- Guides a soil compactor up and down a vertical tube on a planting drone.
- Datum: upper face of the compactor's sheet carrier, on the tube's axis. The sleeve stands on it.
- Tube: 52 mm outside, anodised aluminium. Three keys, 1.5 mm wide and 1.5 mm proud, run along it at −90, 0 and 90 degrees from x, and must stop the sleeve turning.
- Carrier: 58 mm hole, and 3.4 mm holes at (±25, ±25).
- Stroke 200 mm at 0.5 m/s. The drive pushes with 220 N at x = −47 mm.
- Room: a cylinder cap passes at x = −33.5 mm; a flange comes down to 143 mm above the datum.
- No grease, as soil would stick to it.
- Five a year.

The push acts 47 mm off the axis, so length decides whether the sleeve slides or jams. At 79 mm it would jam only with friction above 79 / (2 x 47) = 0.84. Dry acetal on anodised aluminium stays far below that.

The tilting moment, 220 N x 0.047 m = 10 N m, presses the bore's ends with about 0.2 MPa.

Acetal is turned and bored to 52.4 mm, which gives 0.4 mm of play. Three slots, 2 mm wide, are then broached for the keys. The outside is 61 mm, so 2.5 mm of wall remains behind each slot.

The foot is 8 mm thick and tapped M3 for screws from below the carrier. It is milled to 62 mm across flats, because a round foot wide enough for the screws would hit the passing cylinder cap. A 1 mm lead-in at the top helps the sleeve on to the tube.

The model, in build123d:

```python
"""Compactor sleeve."""

from build123d import *

LEAD_IN = 0.5
OUTER_D = 52
KEY_ANGLES = (-90, 0, 90)
KEY_SLOT = 2
KEY_REACH = 2
SLIDE_PLAY = 0.4
GUIDE_D, GUIDE_L, GUIDE_FOOT, GUIDE_FOOT_T, GUIDE_BAR, GUIDE_HOLES = 61, 79, 62, 8, 82, 25
UP, DOWN = (Align.CENTER, Align.CENTER, Align.MIN), (Align.CENTER, Align.CENTER, Align.MAX)
Z = Vector(0, 0, 1)


def aim(at, way, across=None):
    """A place at a point, with its z along way."""
    return Location(Plane(origin=at, z_dir=way, x_dir=across))


def holes(places, d, depth, lead_in=0):
    """Holes down the z of each place, with a 90 degree mouth."""
    with Locations(*places):
        Cylinder(d / 2, depth, align=DOWN, mode=Mode.SUBTRACT)
        if lead_in:
            Cone(d / 2, d / 2 + lead_in, lead_in, align=DOWN, mode=Mode.SUBTRACT)


def rim(part, d, z):
    """The round edges of that diameter at that height."""
    return part.edges().filter_by(GeomType.CIRCLE).filter_by(lambda e: abs(2 * e.radius - d) < 0.01 and abs(e.arc_center.Z - z) < 0.01)


def at_height(points, z, way=Z):
    return [aim((x, y, z), way) for x, y in points]


def key_slots(d):
    """The bore of a sleeve on a tube of diameter d, with a slot for each key."""
    with BuildSketch() as section:
        Circle((d + SLIDE_PLAY) / 2)
        for angle in KEY_ANGLES:
            with Locations(Rot(Z=angle)):
                Rectangle(d / 2 + KEY_REACH, KEY_SLOT, align=(Align.MIN, Align.CENTER))
    return section.sketch


GUIDE_SCREWS = [(x, y) for x in (-GUIDE_HOLES, GUIDE_HOLES) for y in (-GUIDE_HOLES, GUIDE_HOLES)]

with BuildPart() as sleeve:
    with BuildSketch():
        Rectangle(GUIDE_FOOT, GUIDE_FOOT)
        Circle(GUIDE_BAR / 2, mode=Mode.INTERSECT)
    extrude(amount=GUIDE_FOOT_T)
    Cylinder(GUIDE_D / 2, GUIDE_L, align=UP)
    chamfer(rim(sleeve, GUIDE_D, GUIDE_L), LEAD_IN)
    holes([(0, 0, GUIDE_L)], OUTER_D + SLIDE_PLAY, GUIDE_L, 1)
    extrude(key_slots(OUTER_D), GUIDE_L, mode=Mode.SUBTRACT)
    holes(at_height(GUIDE_SCREWS, GUIDE_FOOT_T), 3, GUIDE_FOOT_T)

result = sleeve.part
```
